- Closes the top of a round blower housing and keeps the exhaust filter on its seat. Staff open it by hand to change the filter.
- Datum: the housing's rim, on its axis.
- The bore is 104.2 mm at the rim, widened by 0.5 all round at the very top as a lead-in. The flange round it is 116 in diameter.
- The filter's top is level with the rim and 86 in diameter. Air leaves sideways just below, so the cap may reach no more than 12 mm down.
- Two ears on the housing, opposite each other, have holes over M4 threads on a radius of 63.
- If the exhaust is blocked, 15 kPa push upward. No air may escape unfiltered.
- 1,200 a year.

The cap must seal on the bore, so that the seal does not depend on how hard someone tightens it. It is a plug 6.5 deep with a groove for a 99 x 3 O-ring. The groove's floor is 99 in diameter; in the 104.2 bore the ring is squeezed by about a seventh, which a hand can still push in.

A blocked exhaust lifts it with 0.015 x 8,500 mm² = 128 N, or 64 N on each of two M4 thumb screws through ears on the 63 radius. Held at only two places, the cap bends across its middle with 64 x (63 - 22) = 2,600 N mm. On the disc alone, 114 wide and 2.5 thick, that is 22 MPa, about half of what ABS bears.

ABS is strong enough, but too limp. Disc and plug together have a second moment of area of about 1,000 mm⁴; with ABS at 2,300 MPa, the middle and the two free sides would bow up by about 2 mm. That would free the filter, and lift the O-ring, whose middle lies only about 2 below the rim, out of its bore: air could then escape unfiltered. So the cap is aluminium. In the same shape that is stronger and 30 times as stiff, and bows by less than 0.1 mm. It weighs 88 g, where ABS would weigh 34.

The disc's flat underside lies on the filter and keeps it seated. The plug is a ring 94.6 inside, clear of the filter's 86. A knob 18 across, standing 6.5 above the disc, gives a grip against the O-ring's drag; it is hollow, to avoid a thick lump in which the casting would form pores.

The cap is die-cast, and the groove is turned.

The model, in CadQuery:

```python
"""Filter cap. Shuts the housing, and holds the filter on its seat; z = 0 is the housing's rim."""
# Die-cast aluminium: ABS would bow up under the blower's pressure, and lift the O-ring out of its bore

import math
import cadquery as cq

TANK_WALL = 4
CUP_NECK = 115
CAP_RIM = -0.5
CUP_EARS = 63
RING_GAP = 2.5
RING_GROOVE = 4.1


def mouth(neck):
    return neck - 2 * TANK_WALL - 3


def lid_section(d, rim=5):
    """A lid for a neck of that diameter: a rim, a plug with a groove for its O-ring, and a knob. z = 0 is the neck's top."""
    r, bore, groove = d / 2 + rim, mouth(d) / 2 - 0.25, mouth(d) / 2 - RING_GAP
    plug = [(groove - 2.2, 0), (groove - 2, -6.5), (bore - 1, -6.5), (bore, -5), (bore, -RING_GROOVE), (groove, -RING_GROOVE), (groove, 0)]
    knob = [(9, 2.5), (8.8, 9), (0, 9), (0, 6.5), (6.3, 6.5), (6.5, 0)]
    section = cq.Sketch().polygon([(6.5, 0), *plug, (r, 0), (r, 2.5), *knob])
    for (x, z), radius in ((plug[0], 1), (knob[0], 1), (knob[1], 2), (knob[4], 1)):
        section = section.reset().vertices(cq.selectors.NearestToPointSelector((x, z, 0))).fillet(radius)
    return section.reset()


def cup_ear(angle, t):
    """An ear that tapers from a radius of 16 at the axis to 7 around its screw."""
    c = (16 - 7) / CUP_EARS
    s = math.sqrt(1 - c**2)
    return (
        cq.Workplane("XY")
        .moveTo(16 * c, -16 * s)
        .lineTo(CUP_EARS + 7 * c, -7 * s)
        .threePointArc((CUP_EARS + 7, 0), (CUP_EARS + 7 * c, 7 * s))
        .lineTo(16 * c, 16 * s)
        .close()
        .extrude(t)
        .cut(cq.Workplane("XY").circle(50).extrude(3))
        .rotate((0, 0, 0), (0, 0, 1), angle)
    )


cap = cq.Workplane("XZ").placeSketch(lid_section(CUP_NECK, CAP_RIM)).revolve(360, (0, 0, 0), (0, 1, 0))
for a in (45, 225):
    cap = cap.union(cup_ear(a, 2.5))
cap = cap.cut(cq.Workplane("XY").polarArray(CUP_EARS, 45, 360, 2).circle(4.5 / 2).extrude(3))

result = cap
```
